Between a sideboard's case and its base runs a recessed band, 25 high, that has to be covered to match the rest. In plan the band is a rectangle of 1742 by 410 with its upright corners eased to 0.5. Take the middle of its long face as datum: the corners lie 871 to each side. The case above projects 20 all round and the base below at least as far. The base's own covering stops 0.5 short of the band, so that is the thickness available. The front is the side people look at, and the rear faces a wall. It gets an occasional damp wipe. The covering takes no load. Two make up one cabinet, so 400 are needed a year.

A strip of paper-backed grasscloth, 0.5 thick, fills the allowance exactly. Each strip covers one long face, turns both corners and runs 205 along each short side. The two strips therefore meet in the middle of the ends, and neither the front nor any corner has a seam.

The strip is only 25 wide and has no turn-ins: its long edges butt against the case above and the base below, in the shadow of the recess. It is cut flat with the fibres upright, pasted damp round the 0.5 corners and lacquered in place, which closes the edges against a wet cloth.

The part in CadQuery (millimetres):

```python
"""Waist cloth."""

import cadquery as cq

CLOTH = 0.5  # thickness, and the radius to which the wood is sanded under a fold
DEPTH = 450
WAIST_H, WAIST_IN = 25, 20
CASE_W = 1782
WAIST_W, WAIST_D = CASE_W - 2 * WAIST_IN, DEPTH - 2 * WAIST_IN

wood = (
    cq.Workplane("XY")
    .box(WAIST_W, WAIST_D / 2, WAIST_H, centered=(True, False, True))
    .edges("|Z and <Y")
    .fillet(CLOTH)
)

cloth = (
    cq.Workplane("XY", origin=(0, -CLOTH, 0))
    .box(WAIST_W + 2 * CLOTH, WAIST_D / 2 + CLOTH, WAIST_H, centered=(True, False, True))
    .edges("|Z and <Y")
    .fillet(2 * CLOTH)
    .cut(wood)
)

result = cloth
```
